Two of these carry a fuel gauge's signal through the plastic wall of a tank fitting, from a harness plug outside to a soldered lead inside. The plastic is moulded round them and must grip and seal them.

Measure from the crossing of the blade's and the tail's centrelines, which are square to each other:
- Blade 1.5 x 0.8 mm, its tip 16 mm out. The plastic ends 6.5 mm out.
- Tail leaves the plastic 20 mm along. The lead, 1.4 mm over its insulation, is soldered 27.5 mm along.
- The web of plastic round the tail is 3.4 mm thick and at least 8 mm wide.
- The plug pushes and pulls along the blade; the lead tugs along the tail.
- 14 mA; fuel at the inner end, damp air at the outer.
- 80,000 a year.

The plug fixes the strip at 0.8 mm thick. Because blade and tail lie in one plane, I stamp the whole L flat from C260 brass. It needs no bend, and the outlines nest corner in corner along the strip. Tin plating afterwards protects the blade and takes solder.

The tail is 4 mm wide, for stiffness and for room round the solder hole. Between 8 and 13 mm from the blade it narrows to 2 mm. Plastic fills this waist, so a tug on the lead bears on shoulders and doesn't depend on grip alone. The waist lies wholly inside the covered 20 mm.

The shape grips but wouldn't surely seal by itself: the plastic shrinks onto the smooth tin without bonding to it, so fuel vapour could creep out along the strip. After plating, the tail therefore gets a band of fluororubber (FKM) sealant all round, from 15 to 19 mm along. It dries before moulding, and the plastic shrinks onto it. The band ends 1 mm inside the plastic, well clear of the solder.

The lead's wire passes through a 1.5 mm hole, 2.5 mm from the tail's end, which holds it in place for soldering. Corners have 0.4 mm radii, which spare the punch and leave no sharp notch in the plastic.

Left square across its 0.8 mm thickness, the blade's tip would scrape the plug's contacts. The die therefore also coins a bevel on both faces, 0.25 mm deep over the last 0.8 mm, which leaves the tip 0.3 mm thick.

The part in OpenSCAD (millimetres):

```openscad
// Terminal.

$fn = 96;

BLADE_W = 1.5;
BLADE_T = 0.8;
BLADE_L = 16;
// coined on both faces of the blade's tip, as a lead-in for the plug's contacts
BEVEL_L = 0.8;
BEVEL_H = 0.25;
TAIL_W = 4;
TAIL_L = 30;
TAIL_HOLE_X = 27.5;
TAIL_HOLE_D = 1.5;
TERMINAL_R = 0.4;
TAIL_EDGE = [[7, TAIL_W / 2], [8, 1], [13, 1], [14, TAIL_W / 2], [TAIL_L, TAIL_W / 2]]; // the waist anchors it in the plastic
TERMINAL_OUTLINE = [
    [-TAIL_W / 2, -TAIL_W / 2],
    for (p = TAIL_EDGE) [p.x, -p.y],
    for (i = [len(TAIL_EDGE) - 1 : -1 : 0]) TAIL_EDGE[i],
    [BLADE_W / 2, TAIL_W / 2],
    [BLADE_W / 2, BLADE_L],
    [-BLADE_W / 2, BLADE_L],
    [-BLADE_W / 2, TAIL_W / 2],
    [-TAIL_W / 2, TAIL_W / 2]
];
eps = 0.01;

module bevel() {
    rotate([90, 0, 90])
        linear_extrude(2 * BLADE_W, center = true)
            polygon([
                [BLADE_L - BEVEL_L, 0],
                [BLADE_L, BEVEL_H],
                [BLADE_L + 1, BEVEL_H],
                [BLADE_L + 1, -1],
                [BLADE_L - BEVEL_L, -1]
            ]);
}

// Rounds the outer and the inner corners
module rounded(r) {
    offset(r = r) offset(delta = -r)
        offset(r = -r) offset(delta = r)
            children();
}

// The band of sealant, from 15 to 19 along the tail, goes on after plating and isn't drawn
difference() {
    linear_extrude(BLADE_T)
        rounded(TERMINAL_R)
            polygon(TERMINAL_OUTLINE);

    translate([TAIL_HOLE_X, 0, -eps])
        cylinder(d = TAIL_HOLE_D, h = BLADE_T + 2 * eps);

    bevel();
    translate([0, 0, BLADE_T])
        mirror([0, 0, 1])
            bevel();
}
```
